Spinning at 8,000 rpm, a pulley throws its three phenolic cam rollers outward along their pins. Something has to take that push and keep each roller from rubbing on the cast-aluminium collar outside it.

The pin is 7.98 mm in diameter. The roller is 22 mm across with 1 mm chamfers, so its flat end is 20 mm across; it weighs 7 g and its centre is at 51 mm radius. The collar's milled face is at 61 mm radius, and the roller's outer end is at 58.7 mm. The ramp that the roller rides on reaches out to 59.25 mm radius, so it can overlap your piece. It must not touch it.

No lubrication, dust and water. 60,000 a year.

The roller pushes outward with 0.007 kg x 0.051 m x (838 rad/s)² = 250 N. A flat steel ring between it and the collar takes the rubbing.

It is 20 mm across, which matches the roller's flat end and stays 1 mm inside the tread all round. The ramp touches only the tread, so it cannot reach the washer even where the two overlap in radius. Over this face the push is about 1 MPa.

The thickness is 2 mm, leaving 0.3 mm beside the roller. The 8.3 mm bore slips freely over the pin.

A plain ring of one thickness is a stamping. I use spring steel for wear, tumbled to take off the burr that would cut the phenolic, and blackened.

The model, in OpenSCAD:

```openscad
// Thrust washer.

$fn = 96;

THRUST_WASHER = [20, 8.3, 2];  // outside, bore, thickness

eps = 0.01;

module ring(outside, inside, height) {
    difference() {
        cylinder(d = outside, h = height);
        translate([0, 0, -eps])
            cylinder(d = inside, h = height + 2 * eps);
    }
}

ring(THRUST_WASHER[0], THRUST_WASHER[1], THRUST_WASHER[2]);
```
